Each ball nut of a four-screw pallet lift pushes up 3.8 kN through a rubber pad, and its flange is too small for that pad. The flange is 62 mm across with flats 48 mm apart, and takes four M6 screws from below on a 51 mm circle, at 45 degrees to the flats; the pad is 80 mm long and 54 mm wide. Two M8 shoulder screws come down from the beam above, 72 mm apart along the pad, and a stop disc 34 mm across on the spindle must pass through the middle. A wall stands 42 mm to one side of the axis. Yearly need: 800.

The shoulder screws stand 36 mm from the axis, outside the nut's 31 mm flange, so this plate has to bring their threads as well as a face for the pad. I make it 96 x 54 mm. That backs the whole pad, leaves 12 mm beyond each shoulder screw's centre and stays 15 mm off the wall.

It is 8 mm thick, which gives the M8 threads one full diameter. The pad overhangs the flange by only 9 mm at each end, so bending is slight.

The 38 mm bore lets the stop disc through with 2 mm all round. Outline and bore are laser cut from S235 plate, then the six holes are tapped in a jig and the piece is zinc plated.

The model, in CadQuery:

```python
"""Nut seat. Widens the nut's flange for the pad."""

import cadquery as cq

NUT_PCD = 51
NUT_SEAT_L, NUT_SEAT_W, NUT_SEAT_T, NUT_SEAT_HOLE = 96, 54, 8, 38
PIN_PCD = 72

seat = (
    cq.Workplane("XY")
    .box(NUT_SEAT_L, NUT_SEAT_W, NUT_SEAT_T, centered=(True, True, False))
    .edges("|Z")
    .fillet(12)
    .faces(">Z")
    .workplane(origin=(0, 0, NUT_SEAT_T))
    .hole(NUT_SEAT_HOLE)
    .polarArray(NUT_PCD / 2, 45, 360, 4)
    .hole(6)
    .polarArray(PIN_PCD / 2, 0, 360, 2)
    .hole(8)
)

result = seat
```
